Between the two blocks of a rover's wheel drive the motor, 36 mm across, lies bare and needs a cover against mud, water and thrown stones. The blocks' facing ends are 53 mm apart, and each has a round seat on the motor's axis, 43 mm across and 6 mm deep; the foot plate above lies 29.5 mm from that axis. The cover carries no load from the wheel, must come off endways once one block is removed, and is needed 100 times a year.

Drawn 6061 tube of 44.45 mm with a 3.175 mm wall is close to the finished part. Its 38.1 mm bore passes the motor with about 1 mm all round and needs no cutting, and the wall shrugs off stones. It clears the foot plate by 7 mm.

Each end is turned down to a 42.86 mm spigot, 0.07 mm smaller in radius than its seat. A groove 2 mm wide, 3 mm from the end, takes a 1.5 mm O-ring. Between groove and seat there is 1.15 mm, so the ring is squeezed by 23%; it seals and also centres the tube. Under the groove 1.3 mm of wall remains.

The tube is 65 mm long, exactly from one seat's floor to the other's, so the blocks trap it without screws. The spigots are 6.2 mm long, which keeps the shoulders 0.2 mm off the blocks' faces. One spigot is turned in each set-up.

The part in build123d (millimetres):

```python
"""Motor tube."""

from build123d import *

EDGE = 0.5
MOTOR_BLOCK = (92, 122)
MOTOR_BORE = 38.1
SPIGOT_D = 43
SPIGOT_LENGTH = 6
MOTOR_TUBE_D = 44.45
RING_GROOVE = (1.15, 2)
BEARING_BLOCK = (175, 216.5)


def section(points):
    """A turned profile of (radius, z)."""
    with BuildSketch(Plane.XZ) as profile:
        Polygon(*points, align=None)
    return profile.sketch


MOTOR_TUBE_Y, MOTOR_TUBE_END = MOTOR_BLOCK[1] - SPIGOT_LENGTH, BEARING_BLOCK[0] + SPIGOT_LENGTH
MOTOR_TUBE_LENGTH, SPIGOT_R, RING_AT = MOTOR_TUBE_END - MOTOR_TUBE_Y, SPIGOT_D / 2 - 0.07, 3  # the O-rings centre the tube
TUBE_END = [(SPIGOT_R - EDGE, 0), (SPIGOT_R, EDGE), (SPIGOT_R, SPIGOT_LENGTH + 0.2), (MOTOR_TUBE_D / 2, SPIGOT_LENGTH + 0.2)]


def ring_groove(d, z):
    depth, width = RING_GROOVE
    revolve(section([(d / 2 - depth, z - width / 2), (d, z - width / 2), (d, z + width / 2), (d / 2 - depth, z + width / 2)]), Axis.Z, mode=Mode.SUBTRACT)


end = [(MOTOR_BORE / 2, 0), *TUBE_END]
with BuildPart() as tube:
    revolve(section([*end, *((r, MOTOR_TUBE_LENGTH - z) for r, z in end[::-1])]), Axis.Z)
    for z in (RING_AT, MOTOR_TUBE_LENGTH - RING_AT):
        ring_groove(SPIGOT_D, z)

result = tube.part
```
